- Middle shell of a robot joint: holds the motor's stator, the brake's carrier and the rear cover. 1,200 a year, dry indoor use.
- Datum: the adapter plate's rear face; heights run rearward, in mm.
- Adapter plate: register bore 122, 9.8 deep. Twelve M4 screws on a 132 circle, from 15°, reach 8.5 past the face. Two 5 mm guide pins at radius 66, at 7.5° and 202.5°, stand 30 proud.
- Steel stator: 115 across, from −1.5 to 23.5; coils up to 107 across stand out 6.5 at each end. Torque up to 12 N·m, and its heat must get out.
- Brake carrier: 129.93 across, seated at 33; six M4 on 122.5 from 0°; 3 mm dowel at radius 61.25, 30°.
- Cover: joint at 54.5, spigot 129.93 by 6; four M3 on 136 from 53.5°; 3 mm dowel at radius 68, 165°.
- Two 1.2 mm leads pass into the cover's rim at −45°.
- Outside: 142, flush with its neighbours.

The stator needs a round, heat-conducting seat, so I turn the housing from 6061-T6 tube and mill the holes. The seat is 115.05 mm, which leaves 0.05 for adhesive. Cured hot, the aluminium shrinks more than the steel as it cools, and grips it.

A 2 mm shoulder with a 111 mm bore stops the stator at −1.5 and clears the coils by 2 mm. The same lip forms a 121.93 mm spigot, 3.5 long, for the adapter plate.

At 33 the bore steps up to 130 mm. The step is the brake carrier's seat, and the wider bore also takes the cover's spigot. The wall there is 6 mm, so the M3 threads keep 1.5 mm on each side.

The M4 threads at the front are 10 deep for the 8.5 of screw. The guide holes are 5.2 mm and 30.5 deep, so the pins never bottom. A slot 4 wide and 8 deep takes the leads.

The part in CadQuery (millimetres):

```python
"""Housing. Its own z = 0 is the adapter plate's rear face, and +z runs rearward. Heights in the module (Z_...) count from the joint's front face, 63.5 further forward."""

import math
import cadquery as cq

FRAME_D = 142
Z_HOUSING = 63.5
Z_COVER = 118  # hairline joint of cover and housing
GROOVE = 1.2  # chamfer of the front edge, half of the groove between housing and adapter plate
WIDE_PLAY = 0.07
PITCH = {3: 0.5, 4: 0.7, 5: 0.8}
DOWEL_D = 3
DOWEL_IN = 5
DOWEL_SEAT_D = DOWEL_D - 0.02
DOWEL_DEPTH = DOWEL_IN + 0.5
GUIDE_L = 40
GUIDE_IN = 10
GUIDE_HOLE = 5.2
GUIDE_ROOM = GUIDE_L - GUIDE_IN + 0.5
MOUNT_PCD, MOUNT_N = 132, 12  # circle and count of the M4 screws from the adapter plate; the guide pins stand on the same circle
HOUSING_PILOT_D = 122
STATOR_D = 115
Z_STATOR = 62
HOUSING_BORE, Z_CARRIER = 130, 96.5
GUIDE_ANGLES = (7.5, 202.5)  # not opposite, so that the housing goes on one way
CARRIER_PCD = 122.5
CARRIER_N = 6
CARRIER_DOWEL = (61.25, 30)
LEAD_SLOT_W = 4
RIM_SCREW_PCD = 136
RIM_SCREW_ANGLE = 53.5
CHANNEL_ANGLE = -45
CHANNEL_R = 67
CHANNEL_DEPTH = 8
COVER_DOWEL = (RIM_SCREW_PCD / 2, 165)


def polar(radius, angle):
    return radius * math.cos(math.radians(angle)), radius * math.sin(math.radians(angle))


def circle_of(pcd, count, start=0):
    return [polar(pcd / 2, start + 360 * k / count) for k in range(count)]


TIE_SCREWS = circle_of(MOUNT_PCD, MOUNT_N, 180 / MOUNT_N)
CARRIER_SCREWS = circle_of(CARRIER_PCD, CARRIER_N)
GUIDES = [polar(MOUNT_PCD / 2, angle) for angle in GUIDE_ANGLES]
RIM_SCREWS = circle_of(RIM_SCREW_PCD, 4, RIM_SCREW_ANGLE)
TIE_THREAD = 10
CARRIER_THREAD = 7.5
RIM_THREAD = 6.5
HOUSING_CHANNEL = (HOUSING_BORE / 2 - 4, CHANNEL_R)


def section(origin, *corners):
    """Half section of a round piece as (radius, z) about its own origin, from (diameter, height in the module, chamfer) anticlockwise."""
    points, out = [cq.Vector(c[0] / 2, c[1] - origin) for c in corners], []
    for k, corner in enumerate(corners):
        here = points[k]
        if len(corner) > 2:
            out += [here + (points[j] - here).normalized() * corner[2] for j in (k - 1, (k + 1) % len(points))]
        else:
            out.append(here)
    return [(round(p.x, 4), round(p.y, 4)) for p in out]


def radial_slot(r0, r1, width, z, angle, depth):
    return (
        cq.Workplane("XY", origin=(0, 0, z))
        .pushPoints([polar((r0 + r1) / 2, angle)])
        .slot2D(r1 - r0 + width, width, angle)
        .extrude(-depth)
    )


def holes(places, z, d, depth, up=False):
    """Holes into the face at z, downward unless up."""
    return cq.Workplane("XY", origin=(0, 0, z)).pushPoints(places).circle(d / 2).extrude(depth if up else -depth)


def drilled_depth(m, thread):
    return thread + 2 * PITCH[m]


def blind_threads(places, z, m, depth, up=False):
    return holes(places, z, m, depth, up).union(holes(places, z, m - PITCH[m], drilled_depth(m, depth), up))


STATOR_SEAT_D, STATOR_LIP_D, Z_SPIGOT = STATOR_D + 0.05, STATOR_D - 4, 60  # 0.05 for the adhesive, which is cured hot, so that the housing grips as it cools
HOUSING = section(Z_HOUSING, (STATOR_LIP_D, Z_SPIGOT, 0.3), (HOUSING_PILOT_D - WIDE_PLAY, Z_SPIGOT, 0.5), (HOUSING_PILOT_D - WIDE_PLAY, Z_HOUSING), (FRAME_D, Z_HOUSING, GROOVE), (FRAME_D, Z_COVER),
                  (HOUSING_BORE, Z_COVER, 0.4), (HOUSING_BORE, Z_CARRIER), (STATOR_SEAT_D, Z_CARRIER, 0.4), (STATOR_SEAT_D, Z_STATOR), (STATOR_LIP_D, Z_STATOR))

top, ledge = Z_COVER - Z_HOUSING, Z_CARRIER - Z_HOUSING
housing = (
    cq.Workplane("XZ")
    .polyline(HOUSING)
    .close()
    .revolve(360, (0, 0, 0), (0, 1, 0))
    .cut(blind_threads(TIE_SCREWS, 0, 4, TIE_THREAD, up=True))
    .cut(blind_threads(CARRIER_SCREWS, ledge, 4, CARRIER_THREAD))
    .cut(blind_threads(RIM_SCREWS, top, 3, RIM_THREAD))
    .cut(holes(GUIDES, 0, GUIDE_HOLE, GUIDE_ROOM, up=True))
    .cut(holes([polar(*CARRIER_DOWEL)], ledge, DOWEL_SEAT_D, DOWEL_DEPTH))
    .cut(holes([polar(*COVER_DOWEL)], top, DOWEL_SEAT_D, DOWEL_DEPTH))
    .cut(radial_slot(*HOUSING_CHANNEL, LEAD_SLOT_W, top, CHANNEL_ANGLE, CHANNEL_DEPTH))
)

result = housing
```
